- Needed: 10,000 a year, as the mounting flange and front bearing carrier of a servo motor.
- Datum: shaft axis and mounting face, z rearward.
- Machine: four 7 mm holes on a 100 mm circle at 45°; pilot 80 mm, at most 3 mm high, in front of the face.
- Lip seal, optional: 47 mm across, 7 mm wide, from the front.
- Bearing: 40 mm across, z 9.5 to 21.5, put in from the front and held without play by a bevelled circlip, 1.75 mm thick, for a 43.2 mm groove.
- Bearing load: 961 N across, 250 N rearward, 57 N forward.
- Housing: 89 mm square, with its corners cut away beyond 28.2 mm from both centre lines to clear the machine's bolts; front face at z 9.5, bore 75 mm, sealed by a 1.5 mm O-ring cord.
- Four M4 × 12 cap screws into the housing at (23.5, 40) and every 90° from there; no head may touch the machine.
- Windings start at z 24.2 mm, with an opening 50 mm across round the shaft as far as z 26 mm.

One casting has to line up pilot, bearing and housing, so it is die-cast in A380 and turned where those three meet it. The flange is 89 mm square and 9.5 mm thick.

The bearing sits in a hub 48 mm across, with 4 mm of wall, and its outer ring backs onto a shoulder that takes the 250 N. The circlip groove has a 15° wall, so the ring wedges itself tight. In front, the 47 mm seal seat is 7.9 mm deep.

A solid flange would be far too thick to cast soundly. Pockets in the pilot leave a 3.5 mm floor, and cores from behind thin the webs between them.

Each M4 screw stands in a notch at the flange's edge. The notch leaves 3 mm under the head and sinks its top 2.5 mm below the mounting face. The spigot is 5.5 mm long, with a groove whose floor lies 1.15 mm from the housing's bore, which squeezes the O-ring by 23%.

The model, in FreeCAD:

```python
"""Front shield."""

import math

import FreeCAD as App
import Part
from FreeCAD import Vector

CLEARANCE = {3: 3.4, 4: 4.5}
STOCK = 0.5  # on the cast faces that are machined
DRAFT_IN = 2
CAST_RADIUS = 0.6
LEAD_IN = 0.5
FLANGE, FLANGE_CORNER, FLANGE_T, FLANGE_DRAFT = 89, 5.5, 9.5, 1
BOLT_CIRCLE, BOLT_HOLE = 100, 7
PILOT_D, PILOT_H = 80, 2.7
SEAL_SEAT_D, SEAL_SEAT_FLOOR = 47, 5.2  # for a lip seal 17 x 47 x 7, left empty
POCKET_R_IN, POCKET_R_OUT, POCKET_FLOOR, POCKET_CORNER = 26.5, 36.5, 6.5, 1.2
WEB_W = 10
PAD_AT, PAD_BOSS_D, PAD_D, PAD_DEPTH = (18, 28.5), 8, 6.2, 1  # ejector pads on the webs
PORT_FAR, PORT_NEAR = 40, 23.5  # the screws in the housing's ribs
NOTCH_R, NOTCH_FLARE, NOTCH_FLOOR = 4, 45, 6.5
FRONT_BEARING, FRONT_BEARING_AT = (17, 40, 12, 6.75), 9.5  # 6203: bore, outside, width, ball
CIRCLIP_T = 1.75
CIRCLIP_BEVEL = 15
CIRCLIP_GROOVE_D, CIRCLIP_GROOVE_W = 43.2, 1.5  # at the groove's floor
FRONT_HUB_D, FRONT_HUB_END, FRONT_HUB_HOLE = 48, 24, 34
SPIGOT_L, SPIGOT_WALL, SPIGOT_PLAY = 5.5, 3.5, 0.04
CORD_GROOVE_W = 2
CORD_GROOVE_DEPTH = 1.15
CORD_GROOVE_AT = 1.7
WEB_CORE, WEB_CORE_FLOOR = [(2.2, 26), (5, 32.4)], 1  # cores behind the webs: half width and radius; 2.2 of wall to the pockets
BACK_SLOT_R, BACK_SLOT_ARC, BACK_SLOT_W, BACK_SLOT_FLOOR, RIB_CORE_D = 40.2, (69, 72), 2.8, 3.5, 5  # cores in the flange's back, under the housing
FRONT_BORE = 75


def tan(degrees):
    return math.tan(math.radians(degrees))


def polar(radius, degrees):
    return radius * math.cos(math.radians(degrees)), radius * math.sin(math.radians(degrees))


def turn(point, degrees):
    """A corner (x, y) or (x, y, radius), turned about the origin."""
    cos, sin = polar(1, degrees)
    return (point[0] * cos - point[1] * sin, point[0] * sin + point[1] * cos, *point[2:])


def both_sides(right):
    """The corners of a right half, followed by their mirror images."""
    return [*right, *[(-x, *rest) for x, *rest in reversed(right)]]


def quarters(shape):
    """The shape, once for each quarter."""
    return [shape.rotated(Vector(0, 0, 0), Vector(0, 0, 1), 90 * k) for k in range(4)]


def rounded(corners):
    """The discs (x, y, radius) in the corners (x, y) or (x, y, radius), counterclockwise; the radius is negative in a hollow corner."""
    if sum(a[0] * b[1] - a[1] * b[0] for a, b in zip(corners, [*corners[1:], corners[0]])) < 0:
        corners = corners[::-1]
    spots = [Vector(corner[0], corner[1], 0) for corner in corners]
    discs = []
    for k, spot in enumerate(spots):
        if not corners[k][2:]:
            discs.append((spot.x, spot.y, 0))
            continue
        radius = corners[k][2]
        back = (spots[k - 1] - spot).normalize()
        on = (spots[(k + 1) % len(spots)] - spot).normalize()
        half = back.getAngle(on) / 2
        centre = spot + (back + on).normalize() * (radius / math.sin(half))
        discs.append((centre.x, centre.y, radius if on.cross(back).z > 0 else -radius))
    return discs


def belt(discs):
    """The arcs of the smooth line round the discs: centre, radius, and the outward normals at start and end."""
    normals = []
    for (x1, y1, r1), (x2, y2, r2) in zip(discs, discs[1:] + discs[:1]):
        along = Vector(x2 - x1, y2 - y1, 0)
        cos = (r1 - r2) / along.Length
        sin = math.sqrt(1 - cos * cos) if abs(cos) < 1 - 1e-9 else 0  # 0 where the arcs touch
        along.normalize()
        normals.append(along * cos + Vector(along.y, -along.x, 0) * sin)
    return [(Vector(x, y, 0), r, normals[k - 1], normals[k]) for k, (x, y, r) in enumerate(discs)]


def revolved(corners):
    """The round body with that half section (radius, z)."""
    arcs = belt(rounded(corners))
    edges = []
    for (centre, r, first, last), following in zip(arcs, arcs[1:] + arcs[:1]):
        if r:
            edges.append(Part.Arc(centre + first * r, centre + (first + last).normalize() * r, centre + last * r).toShape())
        edges.append(Part.makeLine(centre + last * r, following[0] + last * following[1]))
    face = Part.Face(Part.Wire(edges))
    face.rotate(Vector(0, 0, 0), Vector(1, 0, 0), 90)
    return face.revolve(Vector(0, 0, 0), Vector(0, 0, 1), 360)


def drafted(discs, narrow, wide, angle):
    """A prism of the outline round the discs at z = narrow, which widens by the angle on its way to z = wide."""
    spread = abs(wide - narrow) * tan(angle)

    def slant(centre, r, normal):
        return Part.makeLine(centre + normal * r + Vector(0, 0, narrow), centre + normal * (r + spread) + Vector(0, 0, wide))

    arcs = belt(discs)
    walls = []
    for (centre, r, first, last), following in zip(arcs, arcs[1:] + arcs[:1]):
        axis = Vector(0, 0, 1 if r > 0 else -1)
        sweep = math.degrees(math.atan2(first.cross(last).dot(axis), first.dot(last))) % 360
        walls.append(slant(centre, r, first).revolve(centre, axis, sweep))
        straight = following[0] + last * following[1] - centre - last * r
        if straight.Length > 1e-6:
            walls.append(slant(centre, r, last).extrude(straight))
    ends = []
    for z in (narrow, wide):
        rim = [edge for wall in walls for edge in wall.Edges if all(abs(v.Z - z) < 1e-6 for v in edge.Vertexes)]
        ends.append(Part.Face(Part.Wire(rim)))
    skin = Part.Compound(walls + ends)
    skin.sewShape()
    return Part.makeSolid(skin.Shells[0])


def rounded_tip(core, z, radius=CAST_RADIUS):
    """A core whose end at z is rounded, so that the casting has no sharp corner there."""
    return core.makeFillet(radius, [edge for edge in core.Edges if all(abs(v.Z - z) < 0.01 for v in edge.Vertexes)])


def spigot_profile(bore, root, way):
    """The turned outside of a shield's spigot, from its root to its tip, with the O-ring's groove."""
    r = (bore - SPIGOT_PLAY) / 2
    floor = bore / 2 - CORD_GROOVE_DEPTH
    steps = [(r, 0), (r, CORD_GROOVE_AT), (floor, CORD_GROOVE_AT), (floor, CORD_GROOVE_AT + CORD_GROOVE_W), (r, CORD_GROOVE_AT + CORD_GROOVE_W), (r, SPIGOT_L - LEAD_IN), (r - LEAD_IN, SPIGOT_L)]
    return [(radius, root + way * along) for radius, along in steps]


FRONT_PORTS = [turn((PORT_NEAR, PORT_FAR), 90 * k) for k in range(4)]
BOLTS = [polar(BOLT_CIRCLE / 2, 45 + 90 * k) for k in range(4)]
PADS = [turn(pad, 90 * k) for k in range(4) for pad in (PAD_AT, PAD_AT[::-1])]
FRONT_BEARING_END = FRONT_BEARING_AT + FRONT_BEARING[2]


def pocket_discs():
    """The mouth of the upper pocket in the pilot."""
    x, y = PAD_AT
    boss, r = PAD_BOSS_D / 2, POCKET_CORNER
    rise = (WEB_W / 2 + r) * math.sqrt(2)

    def beside_web(x, y, reach, way):
        """The corner whose centre is on the line y = x + rise, at that reach from a point."""
        at = (x + y - rise) / 2 + way * math.sqrt(reach ** 2 / 2 - (x - y + rise) ** 2 / 4)
        return at, at + rise, r

    # the corner between the pad's boss and the outer wall
    away, reach = math.hypot(x, y), POCKET_R_OUT - r
    swing = math.acos((away ** 2 + reach ** 2 - (boss + r) ** 2) / (2 * away * reach))
    outer = (*polar(reach, math.degrees(math.atan2(y, x) + swing)), r)
    sides = both_sides([beside_web(0, 0, POCKET_R_IN + r, 1), beside_web(x, y, boss + r, -1), (x, y, -boss), outer])
    return [(0, 0, -POCKET_R_IN), *sides[:4], (0, 0, POCKET_R_OUT), *sides[4:]]


def notch_discs():
    """The notch round the upper front screw: straight toward the bolt hole, flared toward the middle."""
    x, rim, top = PORT_NEAR + NOTCH_R, FLANGE / 2 - 0.8, FLANGE / 2 + 1.5
    apex = PORT_FAR - NOTCH_R / tan((90 - NOTCH_FLARE) / 2)
    flare = x - (rim - apex) / tan(NOTCH_FLARE)
    # the two corners at the top are outside the flange
    return rounded([(x, apex, NOTCH_R), (x, rim, 2), (x + 5, top, 0.1), (flare - 7, top, 0.1), (flare, rim, 4)])


def flange_cores():
    """The cores that thin the flange from behind, one set for each quarter."""
    back = FLANGE_T + STOCK
    start, end, half = BACK_SLOT_ARC[0], sum(BACK_SLOT_ARC), BACK_SLOT_W / 2
    slot = [(0, 0, BACK_SLOT_R + half), (*polar(BACK_SLOT_R, end), half), (0, 0, half - BACK_SLOT_R), (*polar(BACK_SLOT_R, start), half)]
    web = rounded([turn(corner, -45) for corner in both_sides([(x, y, 1.3) for x, y in WEB_CORE])])
    depth = back - BACK_SLOT_FLOOR
    rib = Part.makeCone(RIB_CORE_D / 2, RIB_CORE_D / 2 - depth * tan(1.5 * DRAFT_IN), depth, Vector(PORT_FAR, PORT_NEAR, back), Vector(0, 0, -1))
    cores = []
    for core, floor in ((drafted(web, back, WEB_CORE_FLOOR, -1.5 * DRAFT_IN), WEB_CORE_FLOOR),
                        (drafted(slot, back, BACK_SLOT_FLOOR, -1.5 * DRAFT_IN), BACK_SLOT_FLOOR),
                        (rib, BACK_SLOT_FLOOR)):
        cores += quarters(rounded_tip(core, floor))
    return cores


def front_shield_casting():
    front, back = -PILOT_H - STOCK, FLANGE_T + STOCK
    pilot, spigot, hub = PILOT_D / 2 + STOCK, FRONT_BORE / 2 + STOCK, FRONT_HUB_D / 2
    inner, tip = FRONT_BORE / 2 - SPIGOT_WALL, FLANGE_T + SPIGOT_L
    seal, seat, hole = SEAL_SEAT_D / 2 - STOCK, FRONT_BEARING[1] / 2 - STOCK, FRONT_HUB_HOLE / 2 - STOCK
    square = [turn((FLANGE / 2, FLANGE / 2, FLANGE_CORNER), 90 * k) for k in range(4)]
    casting = drafted(rounded(square), back, -STOCK, -FLANGE_DRAFT)
    casting = casting.fuse(revolved([(0, front), (pilot - 0.1, front), (pilot, -STOCK), (spigot, back), (spigot - 0.2, tip), (inner + 0.3, tip), (inner, back, 0.8),
                                     (hub + 0.5, back, 1.5), (hub, FRONT_HUB_END, 1), (0, FRONT_HUB_END)])).removeSplitter()
    casting = casting.cut(revolved([(0, front), (seal + 0.2, front), (seal - 0.2, SEAL_SEAT_FLOOR - STOCK, CAST_RADIUS), (seat + 0.25, SEAL_SEAT_FLOOR - STOCK), (seat - 0.3, FRONT_BEARING_END - STOCK, CAST_RADIUS),
                                    (hole + 0.1, FRONT_BEARING_END - STOCK), (hole - 0.1, FRONT_HUB_END), (0, FRONT_HUB_END)]))
    casting = casting.cut(quarters(rounded_tip(drafted(pocket_discs(), front, POCKET_FLOOR, -DRAFT_IN), POCKET_FLOOR)))
    casting = casting.cut(quarters(drafted(notch_discs(), NOTCH_FLOOR, -STOCK, DRAFT_IN)))
    casting = casting.cut([Part.makeCone(PAD_D / 2 + 0.1, PAD_D / 2 - 0.1, PAD_DEPTH + STOCK, Vector(x, y, front)) for x, y in PADS])
    casting = casting.cut(flange_cores())
    return casting.cut([Part.makeCone(BOLT_HOLE / 2 - 0.2, BOLT_HOLE / 2 - 0.7, back + STOCK, Vector(x, y, -STOCK)) for x, y in BOLTS])


def front_bore_profile():
    """Seal seat, bearing seat and shaft hole, from the pilot's face inward."""
    seal, seat, hole = SEAL_SEAT_D / 2, FRONT_BEARING[1] / 2, FRONT_HUB_HOLE / 2
    return [(seal + LEAD_IN, -PILOT_H), (seal, LEAD_IN - PILOT_H), (seal, SEAL_SEAT_FLOOR), (seat + LEAD_IN, SEAL_SEAT_FLOOR), (seat, SEAL_SEAT_FLOOR + LEAD_IN),
            (seat, FRONT_BEARING_END), (hole, FRONT_BEARING_END), (hole, FRONT_HUB_END)]


def pilot_profile():
    return [(PILOT_D / 2 - LEAD_IN, -PILOT_H), (PILOT_D / 2, LEAD_IN - PILOT_H), (PILOT_D / 2, 0)]


def circlip_wall(diameter):
    """The station of the groove's bevelled wall at that diameter."""
    return FRONT_BEARING_AT - CIRCLIP_T + (diameter - FRONT_BEARING[1]) / 2 * tan(CIRCLIP_BEVEL)


def holes(spots, diameter):
    """Drills right through the flange."""
    return [Part.makeCylinder(diameter / 2, FLANGE_T + 2 * PILOT_H, Vector(x, y, -PILOT_H)) for x, y in spots]


far, mouth, floor = FLANGE, FRONT_BEARING[1] - 2, circlip_wall(CIRCLIP_GROOVE_D)
shield = front_shield_casting()
shield = shield.cut(revolved([(0, -2 * PILOT_H), (0, -PILOT_H), *pilot_profile(), (far, 0), (far, -2 * PILOT_H)]))
shield = shield.cut(revolved([(0, -PILOT_H), *front_bore_profile(), (0, FRONT_HUB_END)]))
shield = shield.cut(revolved([(far, FLANGE_T), *spigot_profile(FRONT_BORE, FLANGE_T, 1), (far, FLANGE_T + SPIGOT_L)]))
shield = shield.cut(revolved([(mouth / 2, circlip_wall(mouth)), (CIRCLIP_GROOVE_D / 2, floor), (CIRCLIP_GROOVE_D / 2, floor + CIRCLIP_GROOVE_W), (mouth / 2, floor + CIRCLIP_GROOVE_W)]))
shield = shield.cut(holes(BOLTS, BOLT_HOLE))
shield = shield.cut(holes(FRONT_PORTS, CLEARANCE[4]))

result = shield.removeSplitter()
Part.show(result)
```
